Design the fixed hand of a table-top humanoid, 14 a year: it carries up to 0.1 kg, looks friendly to children indoors, and is turned by hand 45° each way about the forearm's axis. The forearm ends in a flat face, 45 x 42 mm, with a socket on the axis 14.5 mm across and 7 mm deep, an M4 locking nut 11 mm above the face, and a stop slot 4 mm deep between radii of 11 and 17 mm, reaching 75.5° to each side of the outward direction. Friction comes from an M4 x 16 cap screw entered from below, a wave washer and two nylon washers, 9 mm across and 0.8 mm thick, one of them at the socket's bottom; a child may pull with 100 N crosswise, 40 mm below the face.

Fingers, thumb and wrist journal are one PETG print. It is printed on its back, so that the layers run along the fingers and the journal and a crosswise pull does not peel them apart. A mill then cleans the support marks off the journal.

The journal is 14 mm across in the 14.5 mm socket, and stops 0.8 mm short of its bottom for the nylon washer. A 9.6 mm recess takes screw head and washers under a 4 mm floor. At the recess the pull gives 100 × 40 / 210 = 19 MPa.

A lug 60° wide runs in the slot and stops the hand just past 45° each way.

Four close fingers, which reach up to 72 mm below the forearm's face, stand opposite a thumb that reaches 52 mm, across a gap of about 17 mm. An arch of the same width joins them and lets the screw and its key reach the recess. Fixed fingers cannot grip, so a light toy is tied on.

CAD program (CadQuery, mm):

```python
"""Hand. Four fingers and an opposed thumb; the origin is the middle of the wrist."""

import math
import cadquery as cq

FIT = 0.25                       # a side, between printed pieces
PALM, PALM_T, GRIP = (46, 42, 15), 15, (0, -14.5, 17)   # the arch between thumb and fingers: x, z, width
FINGERS = [(-15, 68), (-5, 72), (5, 72), (15, 68)]   # y and length
THUMB_LENGTH = 52
WRIST_SPIGOT = (14, 7)
WRIST_GAP = 0.4
WRIST_LUG = ((11.5, 16.5), 30, 3)
NYLON_T = 0.8
HAND_FLOOR = 4


def oblong(z, x0, x1, y0, y1, r):
    """A closed wire at height z: a rectangle with rounded corners."""
    m = r * (1 - math.sqrt(0.5))
    return (
        cq.Workplane("XY", origin=(0, 0, z))
        .moveTo(x0, y0 + r)
        .threePointArc((x0 + m, y0 + m), (x0 + r, y0))
        .lineTo(x1 - r, y0)
        .threePointArc((x1 - m, y0 + m), (x1, y0 + r))
        .lineTo(x1, y1 - r)
        .threePointArc((x1 - m, y1 - m), (x1 - r, y1))
        .lineTo(x0 + r, y1)
        .threePointArc((x0 + m, y1 - m), (x0, y1 - r))
        .close()
        .val()
    )


def span(half, middle=0):
    return middle - half, middle + half


def skin(rows, ruled=False):
    """A loft along z through rounded oblongs."""
    wires = [oblong(z, x0, x1, y0, y1, max(r, 1)) for z, x0, x1, y0, y1, r in rows]
    return cq.Workplane(obj=cq.Solid.makeLoft(wires, ruled))


def digit(x, y, thick, deep, length, curl):
    """A finger that hangs from the palm; its tip curls towards -x by curl."""
    rows = [(0.04, 0, 0.95), (0.25, 0, 0.95), (0.5, 1, 0.97), (0.72, 1, 1), (0.88, -curl / 3, 0.92), (0.96, -curl * 0.8, 0.65), (1, -curl, 0.25)]   # along, aside, size
    return skin([(-t * length, *span(k * thick / 2, x + dx), *span(k * deep / 2, y), 0.4 * k * min(thick, deep)) for t, dx, k in rows])


top = WRIST_SPIGOT[1] - NYLON_T

hand = skin(
    [(z, *span(PALM[0] / 2 - k, 0.5), *span(PALM[1] / 2 - k), PALM[2] - k) for z, k in ((-PALM_T, 3), (-PALM_T / 2, 0), (-WRIST_GAP, 0))],
    ruled=True,
)
grip = cq.Workplane("XZ", origin=(GRIP[0], 0, GRIP[1])).circle(GRIP[2] / 2).extrude(PALM[1], both=True)
hand = hand.cut(grip)

for y, length in FINGERS:
    hand = hand.union(digit(16 - abs(y) / 15, y, 15, 9.2, length, 4))
hand = hand.union(digit(-15, 0, 12.5, 20, THUMB_LENGTH, 0))

spigot = (
    cq.Workplane("XY", origin=(0, 0, -WRIST_GAP))
    .circle(WRIST_SPIGOT[0] / 2)
    .extrude(top + WRIST_GAP)
    .faces(">Z")
    .edges()
    .chamfer(0.5)
)

(lug_in, lug_out), lug_angle, lug_top = WRIST_LUG
lug = (
    cq.Workplane("XZ")
    .moveTo(lug_in, -WRIST_GAP)
    .lineTo(lug_out, -WRIST_GAP)
    .lineTo(lug_out, lug_top)
    .lineTo(lug_in, lug_top)
    .close()
    .revolve(2 * lug_angle, (0, 0, 0), (0, 1, 0))
    .rotate((0, 0, 0), (0, 0, 1), -lug_angle)
)

bore = cq.Workplane("XY", origin=(0, 0, top)).circle((4 + 2 * FIT) / 2).extrude(-HAND_FLOOR)
pocket = cq.Workplane("XY", origin=(0, 0, top - HAND_FLOOR)).circle(9.6 / 2).extrude(-PALM_T)

result = hand.union(spigot).union(lug).cut(bore).cut(pocket)
```
